- Keeps a rubber track from running off the side of its wheel; one on each face of four wheels.
- Centred on the wheel: the belt's toothed side lies at a radius of 66 mm, its smooth back at 71.6 mm, and the glass under the robot at 80 mm. This part must never touch the glass.
- Wheel face: M4 threads at three places on a 119 mm circle. Inside the rim, 126 mm across, six spokes leave open pockets; one spoke points at each thread.
- On two of the wheels it must also keep in a bearing of 42 mm outside diameter, whose outer ring is 35.4 mm inside. A fixed 26 mm shoulder stands in the middle, and this part turns round it.
- Side force from a turning robot: some 150 N per track.
- Wet and gritty. Hands come near.
- 2,400 a year.

With 2,400 a year and one flat shape for every wheel face, this is a part for the laser: a disc of 1.52 mm 5052-H32, tumbled so that its edge does not cut the belt.

The diameter is 143 mm. Its edge, at 71.5 mm, covers the belt's whole toothed body up to its back, and stays 8.5 mm off the glass.

The 37 mm bore overlaps the bearing's outer ring by 2.5 mm all round, touches nothing inside it, and clears the 26 mm shoulder. So the disc that guides the belt also keeps the bearing in.

Three 4.5 mm holes take the M4 screws. They sit at a radius of 59.5 mm, so 12 mm of disc stands out beyond each screw. Midway between two screws it is worse: there the edge stands 42 mm beyond the line that joins them. If all 150 N pushed on that spot, the disc would bend along the line with 6.3 N m. Its width there is 121 mm without the two holes, which makes some 134 MPa on average. 5052-H32 yields at about 190 MPa, so the disc would fold along the line only at some 13 N m. But just two screws hold it there, and beside their holes the stress is well above the average: it may yield and stay a little bent. So a first disc, screwed to its wheel, must be pulled outward at that spot with 150 N and spring back flat. If it does not, it must be cut from 2.28 mm sheet, which brings the average down to 60 MPa.

Water would collect in the pockets between the spokes. Six 6 mm holes at a radius of 60 mm, midway between spokes, reach exactly to the rim's inside and drain it. They are too small for a finger.

CAD program (CadQuery, mm):

```python
"""Wheel flange."""

import cadquery as cq

CLEAR = {3: 3.4, 4: 4.5, 5: 5.5, 6: 6.6, 8: 9}
SPOKES = 6
PORT_R = 59.5
FLANGE_D, FLANGE_BORE, FLANGE_T = 143, 37, 1.52
DRAIN_D, DRAIN_R = 6, 60

flange = (
    cq.Workplane("XY")
    .circle(FLANGE_D / 2)
    .circle(FLANGE_BORE / 2)
    .polarArray(PORT_R, 0, 360, 3)
    .circle(CLEAR[4] / 2)
    .polarArray(DRAIN_R, 180 / SPOKES, 360, SPOKES)
    .circle(DRAIN_D / 2)
    .extrude(FLANGE_T)
)

result = flange
```
